Inside each track of a small crawler, this part spans two 40 mm square cross tubes and carries the track's tensioner; with one on each side, 200 are needed a year. The datum is on the tubes' top faces, midway between them on the track's centre line. The tubes lie 150 mm ahead and behind. Two plates, 58 mm wide at the foot and 8 mm thick, stand on the part, centred 150 mm ahead and 192 mm behind, and a guide tube joins them higher up. A spring pushes the rear one backwards with up to 3,080 N, 61 mm above the datum. A slider bracket has two feet, each 32 mm wide and reaching 53 mm outboard, with M8 screws 32 mm outboard, 18 mm ahead and 88 mm behind. Wheels turn 5 mm below the datum, in mud.

With wheels just below, everything has to lie on top of the tubes, so a flat plate suits. It is laser-cut from 8 mm S235 and welded down.

The spring's push acts 57 mm above the plate's middle, a moment of 176 Nm. Because the guide tube ties both standing plates, they share it mainly as a couple of up to 176 Nm / 342 mm = 515 N. Left to the rear plate alone, it would put 274 MPa into the 60 × 8 mm section, above the steel's yield.

The strip is 374 mm long and ends 8 mm behind the rear plate, which leaves room for a weld. Two ears reach out under the bracket's feet, where 8 mm gives an M8 thread one diameter of engagement. The threads go right through, so the same piece turned over serves the other side. Two 70 × 30 mm windows save about 0.24 kg.

The model, in build123d:

```python
"""Bridge. Lies on both cross members and carries the tensioner, with an ear for each foot of the central bracket"""

from build123d import *

HEAVY = 8
TUBE = 40
IDLER_Y = -380
CROSS_Y = 150
BRIDGE_W = 60
BRIDGE_WINDOW = (70, 30)
BRIDGE_WINDOW_Y = -70
BRACKET_Y = 35
BRACKET_X = 53
BRACKET_W = 138
ARCH_W = 74
FOOT_HOLE = 21
FOOT_SPAN = (BRACKET_W + ARCH_W) / 2
SHANK_END = 303
SLACKEN = 80
NUT_T = 20
RUN_OUT = 4
COLLAR_T = 6
SEAT_T = 5
SPRING_L = 150
COLLAR_AT = SHANK_END + NUT_T + SLACKEN + RUN_OUT
SPRING_AT = COLLAR_AT + COLLAR_T + SEAT_T
GUIDE_END = SPRING_AT + SPRING_L
BRIDGE_FRONT, BRIDGE_REAR = -CROSS_Y - TUBE / 2, IDLER_Y + GUIDE_END + 2 * HEAVY

with BuildPart() as bridge:
    with BuildSketch() as flat:
        with Locations((0, BRIDGE_FRONT)):
            Rectangle(BRIDGE_W, BRIDGE_REAR - BRIDGE_FRONT, align=(Align.CENTER, Align.MIN))
        with Locations((0, BRACKET_Y)), GridLocations(0, FOOT_SPAN, 1, 2):
            Rectangle(BRACKET_X, (BRACKET_W - ARCH_W) / 2, align=(Align.MIN, Align.CENTER))
        fillet(flat.vertices(), 5)
        with Locations((0, BRIDGE_WINDOW_Y), (0, BRACKET_Y)):
            SlotOverall(*BRIDGE_WINDOW, rotation=90, mode=Mode.SUBTRACT)
        with Locations((BRACKET_X - FOOT_HOLE, BRACKET_Y)), GridLocations(0, FOOT_SPAN, 1, 2):
            Circle(8 / 2, mode=Mode.SUBTRACT)
    extrude(amount=HEAVY)

result = bridge.part
```
